- Closes the mouth of a square guide and keeps four plastic strips and their shims from working out as a tube slides through.
- Guide: 90 mm square outside. The strips stand 15.4 mm out of its end, and the keeper's inner face, the datum, lies 16 mm beyond that end.
- The strips' inner faces lie 35.3 mm from the guide's axis, their outer faces 39.3, and the shims reach 40.
- The sliding tube is 70 mm square and must not touch.
- M10 weld nuts, 8 mm high, sit on two opposite outer walls of the guide, 30 mm behind the datum.
- With the track drawn in, a plate stops 16 mm in front of the datum.
- It must come off for new strips, after years of mud. 800 a year.

The strips are only dragged along by friction, so 3 mm mild steel is ample, and it leaves 13 mm before the plate that comes in. I cut the keeper flat by laser and bend it twice into a U.

The window decides whether it works: 74 mm square clears the 70 mm tube by 2 all round, yet laps 2.3 mm over each strip's end and all of the shim. The web is 94 mm high, so it covers the whole mouth, ears of the strips included.

The two legs stand 106 mm apart and lie on the weld nuts, each held by one M10 bolt in an 11 mm hole. The bolts go in from the sides, so they stay in reach with the tube in place. Zinc plating suits a small part that is unbolted now and then.

CAD program (CadQuery, mm):

```python
"""Liner keeper. A cap over the strips' ends, which stop 0.6 short of its inner face at x = 0. Its ears are bolted to the guide's weld nuts."""

import cadquery as cq

CLEAR = {3: 3.4, 4: 4.5, 5: 5.5, 6: 6.6, 8: 9, 10: 11, 12: 13, 16: 17, 20: 21}
BOX_WALL = 5
WELD_NUT = {8: (14, 6.5), 10: (17, 8), 12: (19, 10), 16: (24, 13)}
GUIDE = 90
KEEPER_T = 3
KEEPER_WINDOW = 74
KEEPER_BOLT = 30

# The inner bend radius is 1.25 thicknesses.
inner = 1.25 * KEEPER_T
half, ear = GUIDE / 2 + WELD_NUT[10][1], -KEEPER_BOLT - 16
width = GUIDE + 4

inside = (
    cq.Workplane("XY", origin=(ear, 0, 0))
    .box(-ear, 2 * half, width, centered=(False, True, True))
    .edges("|Z and >X")
    .fillet(inner)
)
window = (
    cq.Workplane("YZ")
    .rect(KEEPER_WINDOW, KEEPER_WINDOW)
    .extrude(KEEPER_T)
    .edges("|X")
    .fillet(2 * BOX_WALL)
)
bores = (
    cq.Workplane("XZ", origin=(-KEEPER_BOLT, 0, 0))
    .circle(CLEAR[10] / 2)
    .extrude(GUIDE, both=True)
)

keeper = (
    cq.Workplane("XY", origin=(ear, 0, 0))
    .box(KEEPER_T - ear, 2 * (half + KEEPER_T), width, centered=(False, True, True))
    .edges("|Z and >X")
    .fillet(inner + KEEPER_T)
    .cut(inside)
    .cut(window)
    .cut(bores)
)

result = keeper
```
